Upper body half of a folding mini quadcopter. Datum: floor, midway between the rotors; nose to -y, z up, mm.
- Lower half: meets at z = 11.5, outline 31.6 x 61, shoulders to x = ±29.6. It offers holes for 1.4 mm screws from below at (±9.8, -18), (±8.3, 27.4) and (±22, 0), with seats at z = 11.5 (the top of a 0.8 mm video board, which lies on the lower half and is clamped there), 10.6 and 15.7. The last are inside 5 mm posts ending at z = 16.6.
- Rear arm roots, 9.8 across, turn on these posts between z = 11.5 and 19, from 57° to 98° off x. A heel with its face at y = 0.6, reaching 7.4 outboard of the post, must stop each arm open against 10 N, 40.5 out.
- Front arm roots turn under them on the same posts, between z = 4 and 11.5; their beams slope up past the seam.
- Detent leaves: steel, upright inside each flank. Their ends, near (±14.1, ±9.3), reach z = 13.9 and must be kept down.
- Flight board: underside z = 19.5, 1.6 mm holes at (0, -7.7), (±6.3, 20.8), (3.2, -7.7) and (-9, 19.6). The battery pack's plug pushes up into a socket under it at (0, 21.05). A switch under it has a 2 x 1.5 lever that reaches out through the tail at z = 17.65 and slides from x = -1 to 1. Leads climb to the board at x = ±12.7.
- Canopy: stands on z = 19.5; hooks 1 thick from x = ±12.1, at y = -20 and 21.
- Camera: 8 mm square head, axis z = 11.5, back at y = -24.2, with a foam cushion on top, 0.7 thick when fitted. Lamps shine out at x = ±8.6, z = 13.5.
- 100,000 a year.

The stop decides most here. 10 N at 40.5 mm is 405 N mm, or 64 N at the heel's mean radius of 6.3 mm. A block under each shoulder's roof overlaps the heel by 1.5 mm over 2.2 mm of its length, so it bears 19 MPa. ABS stands that, and the roof is 0.75 mm thicker round it.

The part is injection moulded with 0.9 mm walls and pulls straight, except for one slide in the nose that forms the two lamp holes.

Over each post a boss carries on the post's diameter, so the rear root has a bearing over its full height. Crossed ribs above the root leave 0.15 mm of end play, so the screws can't clamp the arm. The screw bosses are 3.1 mm across with 1.1 mm pilots. The board lies flat on the deck, located by two pegs and screwed into three bosses beneath, and the deck has slots for the canopy's hooks. Two notched ribs behind the nose hold the camera's head from above.

The model, in build123d:

```python
"""Upper frame."""

from functools import cache
from math import radians, tan
from build123d import *

LOW = (Align.CENTER, Align.CENTER, Align.MIN)
HIGH = (Align.CENTER, Align.CENTER, Align.MAX)
UPSIDE_DOWN = Rot(180, 0, 0)
SIDES = (1, -1)
DRAFT = 0.6  # of ribs, bosses and bores
LEAD_IN = 0.3
WALL, RIB = 0.9, 1.1
BELLY, SEAM, DECK = 2.1, 11.5, 19.5
FLOOR = BELLY + WALL
NOSE, TAIL, HALF = -30, 31, 15.8
MIDDLE = (NOSE + TAIL) / 2
SIDE_BULGE = 1.9
END_BULGE = 1.8
CORNER_R = 4.5
UPPER_DRAFT = 1
BEZEL_D, BEZEL_BORE, BEZEL_PROUD = 11.4, 8.2, 0.6
LAMP_X, LAMP_Z, LAMP_HOLE = 8.6, 13.5, 1.3
SHOULDER_SEAM = (10.3, 6.5, 29.6)
SHOULDER_EDGE = (8.3, 4.7, 29.3)
SHOULDER_CAP = (7, 3.6, 28)
SHOULDER_EDGE_Z, SHOULDER_TOP, SHOULDER_INNER, SHOULDER_BEVEL = 20.3, 21.6, 15.9, 1.7
RING_D, RING_BORE, RING_H = 8.4, 6.4, 0.6
CANOPY_INSET = 0.15
CANOPY_WALL = 0.7
HOOK_X = 12.1
HOOK_YS = (-20, 21)
HOOK_PLAY, HOOK_SLOT_L, HOOK_SLOT_W = 0.1, 1.7, 2
LIP_H, LIP_PLAY = 1.2, 0.2
PIVOT_X, ARM_ANGLE = 22, 57
FOLD = 41  # until the arm lies against the flank
POST_D = 5
POST_TOP = 16.6
THRUST_D = 8.6
END_PLAY = 0.15
STOP_Y = 0.6
STOP_R = 5.2
STOP_L = 4.5
STOP_H = 1.5
STOP_LEAD = 0.6
PAD_THICKER, RING_ROOM, JAMB_RELIEF, NOTCH_Y = 0.75, 4.6, 0.2, 2.3  # floor and roof are thicker round the stop
GUSSET_L, GUSSET_H = 8, 3  # under the deck, across the corner of each rear window
WINDOW_PLAY, SLOPE_PLAY, WINDOW_REACH = 0.25, 0.7, 11.5  # more play on the side toward which the beam slopes
SPRING_END_W = 2.4
SPRING_HALF = 9.3
SPRING_PLAY = 0.2
SEAT_INSET = 1.05
ARM_W = 8
ARM_H = 7.5
FRONT, REAR = -1, 1
SHORT_SCREW = 5
LONG_SCREW = 6
PILOT_D = 1.1
BOSS_D = 3.1
SPIGOT = 0.9
TIP_ROOM = 0.55
FRONT_SCREW, REAR_SCREW = (9.8, -18), (8.3, 27.4)
TIE_Y = SPRING_HALF + SPRING_PLAY
BARREL_D = 6.6
BARREL_L = 2.6
CAMERA_FRONT = -30
HEAD_W, HEAD_L, CAMERA_PLAY, CRADLE_X, CRADLE_LEAD = 8, 3.2, 0.2, 2.4, 0.4
CUSHION_FITTED = 0.7
HEAD_FRONT = CAMERA_FRONT + BARREL_L
HEAD_BACK = HEAD_FRONT + HEAD_L
FLEX_NECK = 6
FLEX_T = 0.3
FLEX_ROOM = 0.4
BOARD_T = 0.8
VIDEO_Z = SEAM - BOARD_T
PLUG_SCREW, PLUG_RIB_H = (6.3, 20.8), 3  # a screw on each side of the pack's socket takes the push of its plug
BOARD_SCREWS, BOARD_PEGS, PEG_D, BOARD_BOSS_H = [(0, -7.7), PLUG_SCREW, (-PLUG_SCREW[0], PLUG_SCREW[1])], [(3.2, -7.7), (-9, 19.6)], 1.4, 5.5
SOCKET_Y = 2.8
LINK_SOCKET = (-8.6, 14.3)
SWITCH_AT = (0, 26.6)
SWITCH_TRAVEL = 2
SWITCH_AXIS = 1.85
LEVER_W = 2
LEVER_H = 1.5
DECK_WINDOWS = [(7, -22.5, -13), (13, -15.6, -9.6), (11.4, -5.8, 18.6), (4, 16, 26), (5.6, 23.2, 29.2)]  # half width, from y, to y
DECK_POCKETS = [((8.4, -23.5), 5, 5.4)]  # lighten the deck: middle, width, length
RISER_X, COMB_W, COMB_MOUTH = 12.7, 1.1, 1  # leads climb beside the boards, held in keyhole notches of the deck
COMBS = [(side, end * SOCKET_Y, 2.2) for side in SIDES for end in (FRONT, REAR)] + [(-1, LINK_SOCKET[1], 3)]  # side, y, length


def lean(height, angle=DRAFT):
    return height * tan(radians(angle))


def both(x, y):
    return [(side * x, y) for side in SIDES]


def body_plan(z, inset=0, ends=0):
    """The outline of frames and canopy: four arcs with round corners."""
    half, front, back = HALF - inset, NOSE + inset + ends, TAIL - inset - ends
    x, fore, aft = half - SIDE_BULGE, front + END_BULGE, back - END_BULGE
    with BuildSketch(Plane.XY.offset(z)) as plan:
        with BuildLine():
            ThreePointArc((-x, fore), (0, front), (x, fore))
            ThreePointArc((x, fore), (half, MIDDLE), (x, aft))
            ThreePointArc((x, aft), (0, back), (-x, aft))
            ThreePointArc((-x, aft), (-half, MIDDLE), (-x, fore))
        make_face()
        fillet(plan.vertices(), CORNER_R - inset)
    return plan.sketch


def shoulder_plan(z, row, inset):
    flank, tip, reach = row
    root, end = HALF - 6, reach - inset
    root_half, end_half = (flank + (tip - flank) * (x - HALF) / (reach - HALF) - inset for x in (root, end))
    with BuildSketch(Plane.XY.offset(z)) as plan:
        Polygon((root, -root_half), (end, -end_half), (end, end_half), (root, root_half), align=None)
        fillet(plan.vertices().group_by(Axis.X)[-1], tip - 0.5 - inset)
    return plan.sketch


@cache
def upper_form(inset=0):
    """The upper frame as a solid; with an inset, the room inside it."""
    mitre, flank = 0.55 * inset, 1.1 * inset
    rows = [(SEAM, SHOULDER_SEAM, flank), (SHOULDER_EDGE_Z - mitre, SHOULDER_EDGE, flank), (SHOULDER_TOP - inset, SHOULDER_CAP, mitre)]
    inner, rise = SHOULDER_INNER + inset, 2 * (SHOULDER_TOP - SHOULDER_EDGE_Z)
    with BuildPart() as form:
        extrude(body_plan(SEAM, inset), amount=DECK - inset - SEAM, taper=UPPER_DRAFT)
        shoulder = loft([shoulder_plan(*row) for row in rows], ruled=True, mode=Mode.PRIVATE)
        with PolarLocations(0, 2):
            add(shoulder)
        with BuildSketch(Plane.XZ):  # the canopy's bed between the shoulders
            bed = [(inner, DECK - inset), (inner, SHOULDER_EDGE_Z - mitre), (inner + 2 * SHOULDER_BEVEL, SHOULDER_EDGE_Z - mitre + rise)]
            Polygon(*bed, *[(-x, z) for x, z in reversed(bed)], align=None)
        extrude(amount=TAIL + 1, both=True, mode=Mode.SUBTRACT)
    return form.part


def arm_place(side, end, fold=0):
    """Where an arm stands on its post; side 1 is +x."""
    angle = end * (ARM_ANGLE + fold)
    return Location((side * PIVOT_X, 0, 0), angle if side > 0 else 180 - angle)


def arm_windows(end, sill, jamb):
    """What the two arms of one end sweep between their stops, from a sill to the seam."""
    gap = ARM_W / 2 - lean(ARM_H / 2)
    folded = [(arm_place(1, end, FOLD) * Pos(x, end * gap)).position for x in (WINDOW_REACH, 0)]
    with BuildPart() as windows:
        with BuildSketch(Plane.XY.offset(sill)):
            with BuildLine():
                Polyline((PIVOT_X, end * jamb), (PIVOT_X + WINDOW_REACH, end * jamb), (PIVOT_X + WINDOW_REACH, end * WINDOW_REACH), *folded, close=True)
            make_face()
        towards = 1 if sill < SEAM else -1
        extrude(amount=abs(SEAM - sill), dir=(0, 0, towards), taper=-DRAFT)
        mirror(about=Plane.YZ)
    return windows.part


def upper_windows():
    return [arm_windows(REAR, SEAM + ARM_H + WINDOW_PLAY, STOP_Y - JAMB_RELIEF), arm_windows(FRONT, SEAM + SLOPE_PLAY, NOTCH_Y)]


def nose_round(diameter, depth):
    """A cylinder about the camera's axis, from ahead of the nose to a depth behind it."""
    with BuildPart() as round_:
        with BuildSketch(Plane.XZ.offset(-NOSE - depth)):
            with Locations((0, SEAM)):
                Circle(diameter / 2)
        extrude(amount=depth + 2)
    return round_.part


def bezel_half(height, draft):
    with BuildPart() as bezel:
        loft([body_plan(SEAM, -BEZEL_PROUD), body_plan(SEAM + height, lean(abs(height), draft) - BEZEL_PROUD)], ruled=True)
        add(nose_round(BEZEL_D, 2), mode=Mode.INTERSECT)
    return bezel.part


def stop_blocks(end, wall, form):
    """The open stops of one end, on the floor or under the roof of the shoulders, whose inner face is at the height wall."""
    face, tip, crown = STOP_Y + lean(ARM_H / 2 - STOP_H), SHOULDER_SEAM[2], SEAM + end * (ARM_H - STOP_H)
    with BuildPart() as blocks:
        with BuildSketch(Plane.XY.offset(wall + end * WALL / 2)):
            with Locations(((PIVOT_X + tip) / 2, end * (face - STOP_L / 2))):
                Rectangle(tip - PIVOT_X, STOP_L)
            with Locations((PIVOT_X, 0)):
                Circle(STOP_R, mode=Mode.SUBTRACT)
        extrude(amount=crown - wall - end * WALL / 2)
        if end == REAR:  # the lead-in that turns the heel home as the frames close
            with BuildSketch(Plane.YZ.offset(PIVOT_X + STOP_R)):
                Polygon((face, crown), (face - 2 * STOP_LEAD - WALL, crown), (face - STOP_LEAD - WALL, crown - STOP_LEAD), (face - STOP_LEAD, crown - STOP_LEAD), align=None)
            extrude(amount=tip - PIVOT_X - STOP_R)
        with BuildSketch(Plane.XY.offset(wall + end * WALL / 2)):
            with Locations(((PIVOT_X + tip) / 2, 0)):
                Rectangle(tip - PIVOT_X, 2 * SHOULDER_SEAM[0])
            if end == FRONT:
                with Locations((PIVOT_X, 0)):
                    Circle(RING_ROOM, mode=Mode.SUBTRACT)
        extrude(amount=-end * (WALL / 2 + PAD_THICKER))
        mirror(about=Plane.YZ)
        add(form, mode=Mode.INTERSECT)
    return blocks.part


def camera_cradle(root, way):
    """Two ribs behind the nose, notched for the camera's head and its cushion. Here way is -1, and they hang from the deck; way = 1 is for the lower half."""
    back, middle, rim = HEAD_BACK + CAMERA_PLAY / 2 + RIB, (HEAD_FRONT + HEAD_BACK) / 2, SEAM - way * (BARREL_D / 2 - 0.6)
    end, pocket = HEAD_BACK - FLEX_T - FLEX_ROOM if way > 0 else back, (HEAD_W + CAMERA_PLAY, HEAD_L + CAMERA_PLAY)
    with BuildPart() as cradle:
        with BuildSketch(Plane.XY.offset(root)):
            with Locations(*both(CRADLE_X, (NOSE + end) / 2)):
                Rectangle(RIB, end - NOSE)
            if way > 0:
                with Locations(*both((pocket[0] + WALL) / 2, (NOSE + back) / 2)):
                    Rectangle(RIB, back - NOSE)
        extrude(amount=rim - root, taper=DRAFT)
        if way > 0:
            with BuildSketch(Plane.XY.offset(root)):
                with Locations(*both(FLEX_NECK / 2 + FLEX_ROOM + RIB / 2, back - RIB / 2)):
                    Rectangle(RIB, RIB)
            extrude(amount=rim - root, taper=DRAFT)
        with Locations((0, middle, SEAM - HEAD_W / 2)):
            Box(*pocket, HEAD_W + CUSHION_FITTED, align=LOW, mode=Mode.SUBTRACT)
        with BuildSketch(Plane.XY.offset(rim - way * CRADLE_LEAD)):
            with Locations((0, middle)):
                Rectangle(*pocket)
        extrude(amount=way * CRADLE_LEAD, taper=-35, mode=Mode.SUBTRACT)
    return cradle.part


def peg():
    """It locates a board, and leads it on."""
    with BuildPart() as pin:
        Cylinder(PEG_D / 2, BOARD_T + 0.4, align=LOW)
        chamfer(pin.edges().sort_by(Axis.Z)[-1], LEAD_IN)
    return pin.part


def pilot(depth):
    """The cored hole in which a screw cuts its thread, with a lead-in."""
    with BuildPart() as hole:
        Cone(PILOT_D / 2 + lean(depth / 2), PILOT_D / 2 - lean(depth / 2), depth, align=LOW)
        Cone(PILOT_D / 2 + 0.2, PILOT_D / 2 - 0.1, LEAD_IN, align=LOW)
    return hole.part


def screw_seats():
    """Each screw of the frames: its place, the height of the lower frame's face that the boss is drawn toward (at the front the video board lies between), and its length."""
    pairs = [(FRONT_SCREW, VIDEO_Z, LONG_SCREW), (REAR_SCREW, SEAM - SPIGOT, SHORT_SCREW), ((PIVOT_X, 0), POST_TOP - SPIGOT, SHORT_SCREW)]
    return [(at, face, length) for place, face, length in pairs for at in both(*place)]


def tail_notch():
    """The opening for the switch lever."""
    with BuildPart() as notch:
        with Locations((SWITCH_AT[0], TAIL - 0.5, DECK)):
            Box(LEVER_W + SWITCH_TRAVEL + 1, 4, SWITCH_AXIS + LEVER_H / 2 + 0.3, align=HIGH)
    return notch.part


def lamp_holes():
    with BuildPart() as holes:
        with Locations(*[(side * LAMP_X, NOSE, LAMP_Z) for side in SIDES]):
            Box(LAMP_HOLE, 4.4, LAMP_HOLE)
    return holes.part


def post_d(z):
    return POST_D - 2 * lean(z - FLOOR)


thrust = SEAM + ARM_H + END_PLAY
ceiling = DECK - WALL
with BuildPart() as ribs:
    add(camera_cradle(ceiling + 0.3, -1))
    with BuildSketch(Plane.XY.offset(SEAM + SPRING_END_W + SPRING_PLAY)):  # ribs that keep the detent leaves down
        with Locations(*[at for end in (FRONT, REAR) for at in both(HALF - SEAT_INSET, end * (TIE_Y - WALL / 2))]):
            Rectangle(2 * SEAT_INSET, WALL)
    extrude(amount=DECK - SEAM - SPRING_END_W, taper=-DRAFT)
    with BuildSketch(Plane.YZ.offset(HALF - 2 * SEAT_INSET + 0.1)):  # gussets
        heel, toe = TIE_Y - WALL / 2, TIE_Y - GUSSET_L
        Polygon((heel, ceiling - GUSSET_H), (heel, ceiling + 0.3), (toe, ceiling + 0.3), (toe, ceiling), align=None)
    mirror(extrude(amount=RIB), about=Plane.YZ)
    with BuildSketch(Plane.XY.offset(SEAM + SPRING_PLAY)):  # webs from the rear bosses to the tail
        with Locations(*both(REAR_SCREW[0], REAR_SCREW[1] + BOSS_D / 2 + 0.6)):
            Rectangle(BOSS_D - 0.6, BOSS_D - 0.4)
    extrude(amount=DECK - SEAM, taper=-DRAFT)
    with BuildSketch(Plane.XY.offset(ceiling - PLUG_RIB_H)):  # and on to the bosses beside the pack's socket
        with BuildLine():
            Line(PLUG_SCREW, REAR_SCREW)
        trace(line_width=WALL)
        mirror(about=Plane.YZ)
    extrude(amount=PLUG_RIB_H + WALL, dir=(0, 0, 1), taper=-DRAFT)
    for size in ((THRUST_D, WALL), (WALL, THRUST_D)):  # thrust ribs over the rear roots
        with BuildSketch(Plane.XY.offset(thrust)):
            with Locations(*both(PIVOT_X, 0)):
                Rectangle(*size)
        extrude(amount=SHOULDER_TOP - thrust, taper=-2)
    with BuildSketch(Plane.XY.offset(SEAM + ARM_H + 2 * END_PLAY)):  # ribs from the posts' heads to the stops
        with Locations(*both(PIVOT_X + THRUST_D / 2, 0)):
            Rectangle(THRUST_D, POST_D / 2)
    extrude(amount=SHOULDER_TOP - thrust)
    add(upper_form(WALL / 2), mode=Mode.INTERSECT)
with BuildPart() as lip:  # locates the canopy at the nose and at the rear corners
    with BuildSketch(Plane.XY.offset(DECK)):
        add(body_plan(0, CANOPY_INSET + CANOPY_WALL + LIP_PLAY))
        add(body_plan(0, CANOPY_INSET + CANOPY_WALL + LIP_PLAY + WALL), mode=Mode.SUBTRACT)
        with Locations((0, MIDDLE)):
            Rectangle(3 * HALF, HOOK_YS[1] - HOOK_YS[0] + 2 * HOOK_SLOT_W, mode=Mode.SUBTRACT)
        with Locations((0, TAIL)):
            Rectangle(3 * HALF, 9, mode=Mode.SUBTRACT)
    extrude(amount=LIP_H)
feet = [(at, SEAM if at in both(*FRONT_SCREW) else face, face - WALL + length + TIP_ROOM) for at, face, length in screw_seats()]
board_bosses = [Pos(*at, DECK) * UPSIDE_DOWN for at in BOARD_SCREWS]
with BuildPart() as bosses:
    with Locations(*[(*at, POST_TOP) for at in both(PIVOT_X, 0)]):  # heads of the posts, on which the rear roots turn
        height = SHOULDER_TOP - WALL - POST_TOP
        Cone(post_d(POST_TOP) / 2 - lean(height / 2), post_d(POST_TOP) / 2 + lean(height / 2), height, align=LOW)
    for at, foot, _ in feet:
        with Locations((*at, foot)):
            Cone(BOSS_D / 2 - LEAD_IN, BOSS_D / 2, LEAD_IN, align=LOW)
        with Locations((*at, foot + LEAD_IN)):
            Cone(BOSS_D / 2, BOSS_D / 2 + lean(ceiling - foot), ceiling - foot - LEAD_IN, align=LOW)
    with Locations(*board_bosses):
        Cone(BOSS_D / 2, BOSS_D / 2 - lean(BOARD_BOSS_H), BOARD_BOSS_H, align=LOW)
with BuildPart() as pilots:
    for at, foot, floor in feet:
        with Locations((*at, foot)):
            add(pilot(floor - foot))
    with Locations(*board_bosses):
        add(pilot(BOARD_BOSS_H - WALL))
with BuildPart() as frame:
    add(upper_form())
    add(bezel_half(BEZEL_D / 2 + 0.5, UPPER_DRAFT))
    add(upper_form(WALL), mode=Mode.SUBTRACT)
    add(nose_round(BEZEL_BORE, 2), mode=Mode.SUBTRACT)
    add(lamp_holes(), mode=Mode.SUBTRACT)
    for window in upper_windows():
        add(window, mode=Mode.SUBTRACT)
    with BuildSketch(Plane.XY.offset(ceiling)):
        for half, front, back in DECK_WINDOWS:
            with Locations((0, (front + back) / 2)):
                RectangleRounded(2 * half, back - front, 0.8)
        for (x, y), width, length in DECK_POCKETS:
            with Locations(*both(x, y)):
                RectangleRounded(width, length, 0.8)
        with Locations(*[at for y in HOOK_YS for at in both(HOOK_X - HOOK_PLAY + HOOK_SLOT_L / 2, y)]):  # slots of the canopy's hooks
            Rectangle(HOOK_SLOT_L, HOOK_SLOT_W)
        for side, y, length in COMBS:
            with Locations((side * RISER_X, y)):
                SlotOverall(length, COMB_W, rotation=90)
            with Locations((side * (RISER_X - 1), y)):
                Rectangle(2, COMB_MOUTH)
    extrude(amount=WALL, mode=Mode.SUBTRACT)
    add(tail_notch(), mode=Mode.SUBTRACT)
    add(stop_blocks(REAR, SHOULDER_TOP - WALL, upper_form()))
    add(ribs.part)
    add(lip.part)
    with Locations(*[(*at, SHOULDER_TOP) for at in both(PIVOT_X, 0)]):  # rings
        Cone(RING_D / 2 + 0.1, RING_D / 2 - 0.1, RING_H, align=LOW)
        Cone(RING_BORE / 2 - 0.1, RING_BORE / 2 + 0.1, RING_H, align=LOW, mode=Mode.SUBTRACT)
    add(bosses.part)
    add(pilots.part, mode=Mode.SUBTRACT)
    with Locations(*[(*at, DECK) for at in BOARD_PEGS]):
        add(peg())

result = frame.part
```
